Fingers squeeze a bare 6.35 mm steel rod to release an ironing board, and it wants a comfortable end. The rod is straight and plated, and its cut end is 78 mm from the axis it swings about. When it is squeezed, a sheet-steel brace lies against it as far out as 30 mm from that axis, so nothing thicker than the rod may come nearer than 35 mm. The pull is normally under 40 N, sometimes 100 N, always across the rod. It must not creep off with warm, damp hands. It is fitted last, by hand or a simple press, and 200,000 are needed each year.

I mould a closed sleeve in soft TPE: the material grips the rod by itself, so there is no glue or screw. The bore is 5.9 mm on the 6.35 mm rod, and two rings inside, 5 and 11 mm from the mouth, stand 0.25 mm proud to add hold.

It is 42 mm long with a 2 mm floor that covers the cut end. Pushed home, it runs from 38 to 80 mm from the axis, clear of the brace. Outside it is 11 mm at the mouth, which leaves a wall of about 2.5 mm, soft to the fingers and even enough to mould well. A draft of 0.6 degrees lets it leave the tool, and the closed end is rounded by 2 mm. The mouth is flared inside to start it on the rod.

The part in CadQuery (millimetres):

```python
"""Grip. The outside of its closed end is z = 0, 80 mm from the axis that the rod swings about; its mouth, at z = 42, faces that axis."""

from math import radians, sqrt, tan
import cadquery as cq

ring_h, ring_r, rings_at = 0.25, 0.8, (5, 11)  # gripping rings: height, radius of their section, distances from the mouth
draft = 0.6
grip_d, grip_l, grip_floor, grip_bore = 11, 42, 2, 5.9
d = grip_d
length = grip_l
bore = grip_bore
floor = grip_floor
r = grip_floor

ring_w = sqrt(ring_r**2 - (ring_r - ring_h) ** 2)  # half the width of a ring at the bore

section = (
    cq.Workplane("XZ")
    .moveTo(0, 0)
    .lineTo(d / 2 - length * tan(radians(draft)), 0)
    .lineTo(d / 2, length)
    .lineTo(bore / 2 + 0.5, length)
    .lineTo(bore / 2, length - 1)
)
for z in rings_at:
    section = section.lineTo(bore / 2, length - z + ring_w).threePointArc(
        (bore / 2 - ring_h, length - z), (bore / 2, length - z - ring_w)
    )
section = section.lineTo(bore / 2, floor).lineTo(0, floor).close()

result = section.revolve(360, (0, 0, 0), (0, 1, 0)).faces("<Z").edges().fillet(r)
```
